Background: a forearm swings about an upright elbow axis, and at both ends of the swing a striker must meet a fixed stop. You design the fixed stop, which hangs under the elbow housing's flange. Depths count from that flange's underside.

Requirements:
- Fixing points at radius 63 mm: two M8 screws from above, 44 mm apart across the radius, reaching 16 mm down; midway between them, an 8 mm pin that reaches 12 mm down.
- The housing's body, 52.5 mm in radius, stands inside. A nut reaches in to radius 73 mm in the top 11 mm.
- Two rubber buffers, each 20 mm high, wrap the stop's lower end. Their slots are 18 mm wide and end at radius 72 mm.
- The striker sweeps past between 33 and 89 mm depth; its contact zone is 33 to 73 mm.
- Load: 6.5 kN across the radius at 53 mm depth, either way, from a 300 N push at the arm's end.
- 80 a year.

The stop is a short cantilever, wide where it is held and slim where the rubber sits. The buffers' slots set an 18 mm tip. Plate 18 mm thick fits between the housing's body and the nut, from radius 54 to 72 mm.

At the neck, 31 mm deep, the load has a lever of 22 mm. 6.5 kN × 22 mm on 0.97 cm³ gives 147 MPa. S355 leaves a margin of more than two for harder knocks.

The top is 70 mm wide. Tipping about its edge, the far screw has a 57 mm lever and pulls with 6.5 × 53 / 57 = 6 kN at most. The pin takes the shear, so the screws only clamp. The wide part tapers in between 26 and 31 mm depth, above the striker's path.

The profile is laser-cut. Two M8 threads, 18 mm deep, and the pin's hole are then made in the top edge.

CAD program (CadQuery, mm):

```python
"""Stop dog. Hangs by its top edge, y = 0, under the elbow housing's flange; a spring pin takes the shear"""

import cadquery as cq

M = {8: {"pitch": 1.25, "core": 6.8}}  # ISO metric coarse
STOP_T = 18
STOP_W = 70
STOP_TIP_W = 18
STOP_SCREW_Y = 22
STOP_PIN_D = 8
STOP_PIN_IN = 12
DOG_H = 73
DOG_SHOULDER = 26
DOG_NECK = 31
END_THREAD = 18


def drill_depth(d, depth):
    return depth + 3 * M[d]["pitch"]


def drilled(d, depth):
    """A blind hole with the drill's point, from y = 0 down."""
    return (
        cq.Workplane("XY")
        .polyline([(0, 0), (d / 2, 0), (d / 2, -depth), (0, -depth - 0.3 * d)])
        .close()
        .revolve(360, (0, 0), (0, 1))
    )


DOG_SCREWS = [(k * STOP_SCREW_Y, 0) for k in (-1, 1)]

half = [(STOP_W / 2, 0), (STOP_W / 2, -DOG_SHOULDER), (STOP_TIP_W / 2, -DOG_NECK), (STOP_TIP_W / 2, -DOG_H)]
top_edge = cq.Workplane("XZ", origin=(0, 0, STOP_T / 2))

result = (
    cq.Workplane("XY")
    .polyline([(-x, y) for x, y in half] + half[::-1])
    .close()
    .extrude(STOP_T)
    .cut(top_edge.pushPoints(DOG_SCREWS).circle(8 / 2).extrude(END_THREAD))
    .cut(top_edge.pushPoints(DOG_SCREWS).circle(M[8]["core"] / 2).extrude(drill_depth(8, END_THREAD)))
    .cut(drilled(STOP_PIN_D, STOP_PIN_IN + 1).translate((0, 0, STOP_T / 2)))
)
```
